- Locks a cable spool against turning on its base, and lets the fitter choose between several angles.
- It is trapped between the two by the spool's central screw. Datum: the axis of a 7 mm post on the base, which passes through.
- Base: three pegs, 2.2 mm across and 0.7 mm tall, on a radius of 8.8 mm at 36, 108 and 180 degrees.
- Spool: three pegs of the same size on the same radius, pointing the other way, at 180, 252 and 324 degrees from the spool's own zero.
- The spool's hub is 25 mm across, and cable is wound right against it, so nothing may stand out.
- Load: the light drag of a moving flat cable.
- 6,000 a year, indoor air.

Both sets of pegs are spaced by 72 degrees, and both need holes in the same ring. If the ring had only five holes, base and spool would compete for them. I pierce ten, 36 degrees apart: the base's pegs take every second one and the spool's pegs go in between. This gives five settings, 72 degrees apart.

The pegs are 0.7 mm tall, so a plate of 0.8 mm hides them from either side and still lies flat. Stainless 304 lets it stay thin with sharp, lasting holes and needs no finish. It is a plain disc of 25 mm, flush with the hub, pierced and blanked.

The holes are 2.5 mm, 0.3 over the pegs. That allows about 1 degree each way at each set, which a cable doesn't notice, and leaves 2.9 mm of metal between holes. The centre hole is 7.3 mm.

The part in OpenSCAD (millimetres):

```openscad
// Index plate.

$fn = 96;

HUB_D = 25;
POST_D = 7;
INDEX_T = 0.8;
INDEX_R = 8.8;
INDEX_HOLES = 10;
PEG_D = 2.2;
INDEX_PLAY = 0.3;

module index_holes() {
    for (k = [0 : INDEX_HOLES - 1])
        rotate(k * 360 / INDEX_HOLES)
            translate([INDEX_R, 0])
                circle(d = PEG_D + INDEX_PLAY);
}

linear_extrude(INDEX_T)
    difference() {
        circle(d = HUB_D);
        circle(d = POST_D + INDEX_PLAY);
        index_holes();
    }
```
